Closing the mouth of a small snap hook, this part must swing inward under a fingertip and return by itself, firmly enough to hold back a 27 g pet. The hook's root is 3.6 mm thick and has a blind 1.12 mm hole in each face, ending 0.15 mm from the middle plane. Seen from the front hole, the hook's nose stops the part's tip at 10.1 mm; the rear hole lies 1.2 mm away, turned 20° inward from that line. It opens by 71°, and the hook is up to 4.0 mm thick where the part passes it. A finger should need no more than about 3 N. Production is 20,000 a year, for use outdoors.

With the two holes offset, a single hairpin can be gate, hinge and spring at once: opening swings its ends past each other and twists it. It is bent from 1.0 mm nickel-coated 301 spring wire and tumbled.

The legs stand 7.4 mm apart on centres, so 6.4 mm is free between them and the 4.0 mm hook passes easily. They join in a half circle of R3.7, whose crown rests inside the nose. At the root the legs turn in at R2.0, and the ends reach 1.6 mm into the holes with 0.12 mm of play.

The rear leg has a slight bend to meet its offset hole. That bend is set 10° too far, so the gate presses on the nose when shut. The program draws the gate as fitted, with the bend at 5°; the free wire must measure 15° there, or the shut gate has no force. Estimates, to be tested, are 0.6 N at the tip when shut, over twice the pet's weight of 0.26 N, and 2.3 N fully open. The stress is then about 1250 MPa, or 1400 with curvature, near enough to the wire's limit of about 1600 to need a cycle test.

The part in FreeCAD (millimetres):

```python
"""Wire gate, drawn as fitted.

The front hole lies at GATE_HOLE_AT, not at the origin; z runs forward from the hook's middle plane."""

import math

import FreeCAD as App
import Part
from FreeCAD import Vector

GATE_WIRE = 1.0
GATE_HOLE_AT = (-3.7, -5.3)
GATE_LENGTH = 10.1
GATE_ANGLE = -108
GATE_HALF_WIDTH, GATE_BEND_R, GATE_PIN_END = 3.7, 2.0, 0.2
GATE_OFFSET, GATE_OFFSET_ANGLE = 1.2, GATE_ANGLE + 20  # from the front leg's hole to the rear leg's
GATE_SET_REACH = 0.5


def polar(length, angle):
    a = math.radians(angle)
    return Vector(length * math.cos(a), length * math.sin(a), 0)


GATE_FRONT_HOLE = Vector(GATE_HOLE_AT[0], GATE_HOLE_AT[1], 0)
GATE_REAR_HOLE = GATE_FRONT_HOLE + polar(GATE_OFFSET, GATE_OFFSET_ANGLE)
GATE_TIP = GATE_FRONT_HOLE + polar(GATE_LENGTH, GATE_ANGLE)


def tangent_arc(start, end, tangent):
    """An arc from start to end that leaves start along the unit vector tangent."""
    chord = end - start
    half = chord.Length / 2
    chord.normalize()
    toward_middle = tangent + chord
    middle = start + toward_middle * (half / toward_middle.dot(chord))
    return Part.Arc(start, middle, end)


def gate_path():
    """A hairpin with unequal legs, whose ends turn into the offset holes of the hook's root.

    The set in its rear leg is drawn as fitted, at 5 degrees. The free wire has 15 there, so that it presses on the nose; opening swings the ends past each other and twists it further."""
    up, out = Vector(0, 0, 1), polar(1, GATE_ANGLE)
    front, rear = GATE_FRONT_HOLE, GATE_REAR_HOLE
    corner = GATE_TIP - out * (GATE_HALF_WIDTH + GATE_SET_REACH)
    back, knee = (rear - corner).normalize(), GATE_HALF_WIDTH - GATE_BEND_R

    front_knee = front + up * knee
    front_leg = front + out * GATE_BEND_R + up * GATE_HALF_WIDTH
    nose_start = GATE_TIP + (up - out) * GATE_HALF_WIDTH
    nose_end = GATE_TIP - (up + out) * GATE_HALF_WIDTH
    set_end = corner + back * GATE_SET_REACH - up * GATE_HALF_WIDTH
    rear_leg = rear - back * GATE_BEND_R - up * GATE_HALF_WIDTH
    rear_knee = rear - up * knee

    line = [
        Part.LineSegment(front + up * GATE_PIN_END, front_knee),
        tangent_arc(front_knee, front_leg, up),
        Part.LineSegment(front_leg, nose_start),
        Part.Arc(nose_start, GATE_TIP, nose_end),
        tangent_arc(nose_end, set_end, out * -1),
        Part.LineSegment(set_end, rear_leg),
        tangent_arc(rear_leg, rear_knee, back),
        Part.LineSegment(rear_knee, rear - up * GATE_PIN_END),
    ]
    return Part.Wire([piece.toShape() for piece in line])


path = gate_path()
d = GATE_WIRE

start = GATE_FRONT_HOLE + Vector(0, 0, GATE_PIN_END)
profile = Part.Wire([Part.Circle(start, Vector(0, 0, 1), d / 2).toShape()])
wire = path.makePipeShell([profile], True, False)

result = wire
Part.show(result)
```
